A robot's hand-held pendant hangs on its cabinet door when nobody is teaching. An identical hook on another panel holds the pendant's coiled lead.

- The pendant weighs 1.3 kg. A slot in its back drops over the hook and lifts off after 14 mm.
- The slot is 2.6 mm thick, centred 27 mm from the door's face. It is 67 mm wide at its mouth and narrows to 52 mm over 12 mm of height.
- Behind the slot the pendant leaves a window 92 mm wide for the rest of the hook.
- Users tug on the lead, with up to 100 N downward.
- The lead is 5 m long and 8 mm thick; about six turns hang on the second hook.
- Hands reach for it without looking, so no sharp edges.
- 600 a year, two on each robot.

A channel folded from 2 mm DC01 does both jobs. Its back leg, 46 mm high, is welded to the sheet; the front leg, 22 mm high, carries the pendant.

The slot settles the front leg. It is 70 mm wide at the bottom and tapers to 50 at its top; at the slot's mouth, 12 mm below that top, it is 65 wide. So a pendant hung roughly in place slides to the middle with 1 mm of play on each side. The channel is 28 mm deep outside, which puts that leg on the slot's centre.

Inside, 24 mm takes three turns of lead side by side, and two layers stay below the leg's top.

A tug of 100 N acts 26 mm from the back leg: 2,600 N mm on a section of 70 × 2 mm is 56 MPa, well under the steel's yield. Tumbling rounds the edges before welding.

The part in CadQuery (millimetres):

```python
"""Pendant hook, drawn upside down: its legs point to -z, which is up on the door. A channel; its bottom lies under z = 0, its back leg at y = 0. The front leg tapers, and so finds the pendant's slot."""

import cadquery as cq

width, thick, back, depth, front, taper = 70, 2, 46, 28, 22, 10

outer = 2 * thick
hook = (
    cq.Workplane("YZ")
    .moveTo(0, -back)
    .lineTo(0, -outer)
    .tangentArcPoint((outer, 0), relative=False)
    .lineTo(depth - outer, 0)
    .tangentArcPoint((depth, -outer), relative=False)
    .lineTo(depth, -front)
    .lineTo(depth - thick, -front)
    .lineTo(depth - thick, -outer)
    .tangentArcPoint((depth - outer, -thick), relative=False)
    .lineTo(outer, -thick)
    .tangentArcPoint((thick, -outer), relative=False)
    .lineTo(thick, -back)
    .close()
    .extrude(width / 2, both=True)
)
for way in (-1, 1):
    corner = (
        cq.Workplane("XZ", origin=(0, depth, 0))
        .polyline([(way * width / 2, -outer - 2), (way * width / 2, -front), (way * (width / 2 - taper), -front)])
        .close()
        .extrude(thick)
    )
    hook = hook.cut(corner)

result = hook
```
